On a turning robot column, a cable conduit and a suction hose must be held well clear of the casting. This part carries their two clamps.

- Seat: a flat, level face on the column. It has M8 threads 17 deep at (−28, 12), (28, 12) and (−28, 34). The face ends in a round edge, near y = 40 on the centreline and near y = 29 at x = 28. The part starts at y = 0 and reaches out along y.
- Conduit clamp centred at y = 216, hose clamp at y = 300. Each has a foot of 72 × 28 mm, long side across, with two 6.6 mm holes at x = ±27 for M6 screws that reach 10 mm below the foot.
- The conduit's axis is 52 mm above its foot, the hose's 115 mm.
- Pull of the hose: up to 200 N in any direction.
- Indoor dust, 0 to 55 °C; 400 a year.

Everything lies on one level, so a flat plate does the job and needs no bend or weld. It is laser-cut from 10 mm mild steel, tapped in a jig and powder-coated.

The 10 mm come from two needs. The M6 clamp screws get 10 mm of thread in the plate itself, so no nuts are needed underneath. And the overhang stays stiff: 200 N on the hose acts 260 mm beyond the seat's edge and 120 mm above the plate's middle, which in the worst direction makes 57 N m on 90 × 10 mm, or 38 MPa.

A width of 90 leaves 9 mm beside each clamp foot, and the length of 328 ends 14 mm past the hose clamp's. Three 9 mm holes match the seat. A fourth, at (28, 34), would fall on the casting's round edge. The corners are rounded to 14 mm.

CAD program (CadQuery, mm):

```python
"""Outrigger."""

import cadquery as cq

CLEAR = {3: 3.4, 4: 4.5, 5: 5.5, 6: 6.6, 8: 9, 10: 11, 12: 13.5, 16: 17.5, 20: 22, 24: 26}
OUTRIGGER = (90, 328)
OUTRIGGER_THICK = 10
OUTRIGGER_SCREWS = [(-28, 12), (28, 12), (-28, 34)]
HOLDER_SCREWS = [(-27, 0), (27, 0)]
OUTRIGGER_HOLDERS = [(0, y) for y in (216, 300)]

holder_holes = [(hx + x, hy + y) for hx, hy in OUTRIGGER_HOLDERS for x, y in HOLDER_SCREWS]

result = (
    cq.Workplane("XY")
    .center(0, OUTRIGGER[1] / 2)
    .rect(*OUTRIGGER)
    .extrude(OUTRIGGER_THICK)
    .edges("|Z")
    .fillet(14)
    .faces(">Z")
    .workplane(origin=(0, 0, OUTRIGGER_THICK))
    .pushPoints(OUTRIGGER_SCREWS)
    .hole(CLEAR[8])
    .pushPoints(holder_holes)
    .hole(6)
)
```
